- Floating link between tool plate and air piston in a robot collision sensor. 600 a year. Heights from its tool face.
- Tool plate, 44 mm circle: M6 screws at 67.5, 112.5, 157.5° and opposite; 6 mm dowels at 22.5 and 202.5°, 10 mm in.
- Passes a 66 mm bore from 15 to 25 mm; rocks on that ring's face at 25 mm, with 0.01 mm clearance when seated. Above it: a cam with its seat at 22 mm and a 76.6 mm bore to 42 mm. Three radial V-grooves through its wall take the segments and what carries them: 28 mm wide at 35.7 mm, 48 mm at the top.
- Three ball segments, 84 mm circle, 30/150/270°: mounting faces at 35.7 mm, spigots 6.98 × 1.5 mm, M4 threads, inner sides at 37.6 mm radius.
- Piston ring presses at 34 mm, within 26.5 mm radius: 4,728 N. Piston above: 97.4 mm skirt bore, underside at 47.3 mm.
- Fixed switch parts hang on the axis, 32.4 mm wide, down to 21.5 mm.
- Moves 11.7 mm inward, tilts 10°, twists 20°. One segment may carry 5,600 N.
- Mark at 15°.

One piece has to be tough in its ears and hard where it rubs. I turn it from 42CrMo4, mill the ears, and induction harden and grind only the shoulder and the dish.

The neck widens by 12° a side, more than the 10° tilt. The shoulder at 25.01 mm ends in a 13° crown, so it rocks on a curve.

Three ears, 24 mm wide, carry the segments. Each has a step against the segment's inner side and a reamed counterbore for its spigot. At the collar an ear is 8.3 mm thick: 5,600 N × 6.3 mm / 276 mm³ = 128 MPa nominal. The corner raises that, so it has a 1.5 mm fillet.

The dish is 58.6 mm across at its floor, which leaves 6.4 mm of wall there and 4.4 mm at the top of the ears. The hollow goes down to 6 mm; after full travel the switch parts still clear its floor by 3.8 mm.

The model, in FreeCAD:

```python
"""Stem."""

import FreeCAD as App
import Part
from FreeCAD import Vector
from math import cos, dist, radians, sin, sqrt, tan

HEIGHT = 75
EDGE = 0.4  # broken edges
SLIP = 0.02
REAM_STOCK, REAM_RUN_OUT = 0.2, 0.6
PITCH = {2: 0.4, 3: 0.5, 4: 0.7, 6: 1, 8: 1.25}  # ISO metric coarse
TAP_DRILL = {2: 1.6, 3: 2.5, 4: 3.3, 6: 5, 8: 6.8}
CLEAR = {2: 2.4, 3: 3.4, 4: 4.5, 6: 6.6}
SUNK_HEAD = {2: 4.5, 4: 9, 6: 13.5}  # ISO 10642
RUN_OUT = 3
CROWN = 13  # the edges that the stem rocks on fall away by this angle, more than the tilt
MOUTH = 0.6  # a hole's chamfer is this much wider than the hole
BODY_H = 40
DOWEL_D = 6
BOSS_H = 20
SEAT_DEPTH = 13
MARK_ANGLE, MARK_DEPTH = 15, 0.3
RING_H = 10
RING_GAP = 0.01
SEAT_ANGLES, SEAT_R = (30, 150, 270), 42
BALL_R, SEGMENT_H, SEGMENT_FLAT = 16, 8, 4.4
SPIGOT_BORE = 7
SPIGOT_DEPTH = 1.7
SEGMENT_M = 4
BALL_Z = 21.7  # the seated ball's centre above the cam's seat
PILOT_D, PILOT_H, NECK_D, NECK_TAPER = 52, 1.3, 54.6, 12
SHOULDER_Z = HEIGHT - BODY_H - BOSS_H + RING_H + RING_GAP
SHOULDER_R, COLLAR_R, STEM_H, SHOULDER_CROWN_W, SHOULDER_CROWN_R = 37.3, 35.7, 43, 1.3, 8
EAR_Z = HEIGHT - BODY_H - SEAT_DEPTH + BALL_Z - BALL_R + SEGMENT_H
EAR_R, EAR_W, EAR_STEP, EAR_ROOT, EAR_SINK = 47.3, 24, 1, 5, 1
EAR_STEP_R = SEAT_R - SEGMENT_FLAT - 0.05
COLLAR_FILLET, STEP_FILLET = 1.5, 0.4  # the corners under each ear, which a tilt bends
DISH_Z, DISH_R, DISH_TOP_R = 34, 29.3, 31.3
HOLLOW_R, HOLLOW_LOW_R, HOLLOW_STEP_Z, HOLLOW_Z = 17.8, 16, 16, 6
TOOL_R, TOOL_M, TOOL_DEPTH, TOOL_RELIEF_D, DOWEL_RELIEF_D = 22, 6, 12.5, 9.5, 12  # tool face: M6 and 6 mm dowels on a 44 mm circle
TOOL_SCREW_ANGLES, TOOL_DOWEL_ANGLES = (67.5, 112.5, 157.5, 247.5, 292.5, 337.5), (22.5, 202.5)
TOOL_DOWEL_DEPTH = 11
STEM_MARK_R, STEM_MARK_TOP = 1.19, 11  # the line on the neck that meets the cover's marks
STEM_MARK = [(NECK_D / 2 + (z - PILOT_H) * tan(radians(NECK_TAPER)) + (STEM_MARK_R - MARK_DEPTH) / cos(radians(NECK_TAPER)), z) for z in (0.5, STEM_MARK_TOP)]
STEM_OUTSIDE = [(PILOT_D / 2 - 0.3, 0), (PILOT_D / 2, 0.3), (PILOT_D / 2, PILOT_H), (NECK_D / 2, PILOT_H, 0.5),
                (NECK_D / 2 + (SHOULDER_Z - PILOT_H) * tan(radians(NECK_TAPER)), SHOULDER_Z, 0.8),
                (SHOULDER_R - SHOULDER_CROWN_W, SHOULDER_Z, SHOULDER_CROWN_R), (SHOULDER_R, SHOULDER_Z + SHOULDER_CROWN_W * tan(radians(CROWN)), 0.5),
                (SHOULDER_R, SHOULDER_Z + 3), (COLLAR_R - EDGE, EAR_Z - EAR_STEP, COLLAR_FILLET),
                (EAR_R, EAR_Z - EAR_STEP), (EAR_R, STEM_H - 0.3), (EAR_R - 0.3, STEM_H)]
STEM_INSIDE = [(DISH_TOP_R, STEM_H, 1), (DISH_R, DISH_Z, 1.2), (HOLLOW_R + 0.3, DISH_Z), (HOLLOW_R, DISH_Z - 0.3),
               (HOLLOW_R, HOLLOW_STEP_Z), (HOLLOW_LOW_R, HOLLOW_STEP_Z - HOLLOW_R + HOLLOW_LOW_R), (HOLLOW_LOW_R, HOLLOW_Z, 0.8)]
EAR_SEAT = [(EAR_STEP_R, EAR_Z - 2 * EAR_STEP), (EAR_R + 1, EAR_Z - 2 * EAR_STEP), (EAR_R + 1, EAR_Z), (EAR_STEP_R, EAR_Z, STEP_FILLET)]
ORIGIN, UP, DOWN = Vector(0, 0, 0), Vector(0, 0, 1), Vector(0, 0, -1)


def polar(radius, angle):
    return radius * cos(radians(angle)), radius * sin(radians(angle))


def places(radius, angles, z):
    """Places on a circle."""
    return [Vector(*polar(radius, a), z) for a in angles]


def outline(corners):
    """A face in the XZ plane through corners (x, z) or (x, z, radius)."""
    points = [Vector(c[0], 0, c[1]) for c in corners]
    count = len(points)
    bends = []
    for i, (x, z, *radius) in enumerate(corners):
        p = points[i]
        if radius:
            r = radius[0]
            back = (points[i - 1] - p).normalize()
            ahead = (points[(i + 1) % count] - p).normalize()
            half = back.getAngle(ahead) / 2
            reach = r / tan(half)
            middle = p + (back + ahead).normalize() * (r / sin(half) - r)
            bends.append((p + back * reach, middle, p + ahead * reach))
        else:
            bends.append((p,))
    edges = []
    for i, bend in enumerate(bends):
        if len(bend) == 3:
            edges.append(Part.Arc(*bend).toShape())
        edges.append(Part.LineSegment(bend[-1], bends[(i + 1) % count][0]).toShape())
    return Part.Face(Part.Wire(edges))


def chamfered_hole(d, depth, place):
    """A hole that goes up from place."""
    return [Part.makeCylinder(d / 2, depth, place),
            Part.makeCone((d + MOUTH) / 2, d / 2, MOUTH / 2, place)]


def tapped_hole(m, depth, place, pitches=RUN_OUT):
    """A blind thread, drilled some pitches deeper."""
    return chamfered_hole(m, depth, place) + [Part.makeCylinder(TAP_DRILL[m] / 2, depth + pitches * PITCH[m], place)]


def dowel_hole(d, depth, place):
    """A blind reamed hole, drilled a little deeper."""
    return chamfered_hole(d, depth, place) + [Part.makeCylinder((round(d, 1) - REAM_STOCK) / 2, depth + REAM_RUN_OUT, place)]


def ear_gap():
    """The gap between an ear at 0 degrees and the next at 120."""
    y = EAR_W / 2 + EAR_ROOT
    centre = Vector(sqrt((COLLAR_R + EAR_ROOT) ** 2 - y ** 2), y, 0)
    to_collar = (ORIGIN - centre).normalize()
    to_ear = Vector(0, -1, 0)
    near = [centre + to_collar * EAR_ROOT,
            centre + (to_collar + to_ear).normalize() * EAR_ROOT,
            centre + to_ear * EAR_ROOT,
            Vector(sqrt((EAR_R + 1) ** 2 - (EAR_W / 2) ** 2), EAR_W / 2, 0)]
    turn = App.Rotation(UP, 120)
    far = [turn.multVec(Vector(p.x, -p.y, 0)) for p in near]
    wire = Part.Wire([
        Part.Arc(near[0], near[1], near[2]).toShape(),
        Part.LineSegment(near[2], near[3]).toShape(),
        Part.Arc(near[3], Vector(*polar(EAR_R + 1, 60), 0), far[3]).toShape(),
        Part.LineSegment(far[3], far[2]).toShape(),
        Part.Arc(far[2], far[1], far[0]).toShape(),
        Part.Arc(far[0], Vector(*polar(COLLAR_R, 60), 0), near[0]).toShape(),
    ])
    face = Part.Face(wire).translated(Vector(0, 0, EAR_Z - EAR_STEP - 1))
    return face.extrude(Vector(0, 0, STEM_H))


length = dist(STEM_MARK[0], STEM_MARK[1]) + STEM_MARK_R
mark = outline([(0, 0), (STEM_MARK_R, 0), (STEM_MARK_R, length, STEM_MARK_R - 0.01), (0, length)]).revolve(ORIGIN, UP, 360)

stem = outline([(0, 0), *STEM_OUTSIDE, *STEM_INSIDE, (0, HOLLOW_Z)]).revolve(ORIGIN, UP, 360)

# Three ears are left of the flange
gap = ear_gap()
for angle in SEAT_ANGLES:
    stem = stem.cut(gap.rotated(ORIGIN, UP, angle))

# Each segment lies against a step, with its spigot in a counterbore
seat = outline(EAR_SEAT).translated(Vector(0, -EAR_W, 0)).extrude(Vector(0, 2 * EAR_W, 0))
for angle in SEAT_ANGLES:
    stem = stem.cut(seat.rotated(ORIGIN, UP, angle))
for place in places(SEAT_R, SEAT_ANGLES, EAR_Z):
    stem = stem.cut(Part.makeCylinder(SPIGOT_BORE / 2, SPIGOT_DEPTH, place))
    stem = stem.cut(Part.makeCylinder((SPIGOT_BORE - REAM_STOCK) / 2, SPIGOT_DEPTH + REAM_RUN_OUT, place))
clear_r, head_r = CLEAR[SEGMENT_M] / 2, SUNK_HEAD[SEGMENT_M] / 2
for place in places(SEAT_R, SEAT_ANGLES, STEM_H - EAR_SINK):
    stem = stem.cut(Part.makeCylinder(head_r, EAR_SINK + 1, place))
    stem = stem.cut(Part.makeCylinder(clear_r, STEM_H - EAR_Z, place, DOWN))
    stem = stem.cut(Part.makeCone(head_r, clear_r, head_r - clear_r, place, DOWN))

# Tool face
for angles, d in ((TOOL_SCREW_ANGLES, TOOL_RELIEF_D), (TOOL_DOWEL_ANGLES, DOWEL_RELIEF_D)):
    for place in places(TOOL_R, angles, 0):
        stem = stem.cut(Part.makeCylinder(d / 2, PILOT_H, place))
holes = []
for place in places(TOOL_R, TOOL_SCREW_ANGLES, PILOT_H):
    holes += tapped_hole(TOOL_M, TOOL_DEPTH - PILOT_H, place)
for place in places(TOOL_R, TOOL_DOWEL_ANGLES, PILOT_H):
    holes += dowel_hole(DOWEL_D + SLIP, TOOL_DOWEL_DEPTH - PILOT_H, place)
for hole in holes:
    stem = stem.cut(hole)

# Alignment mark
start_r, start_z = STEM_MARK[0]
mark.Placement = App.Placement(Vector(*polar(start_r, MARK_ANGLE), start_z),
                               App.Rotation(UP, MARK_ANGLE) * App.Rotation(Vector(0, 1, 0), NECK_TAPER))
stem = stem.cut(mark)

result = stem.removeSplitter()
Part.show(result)
```
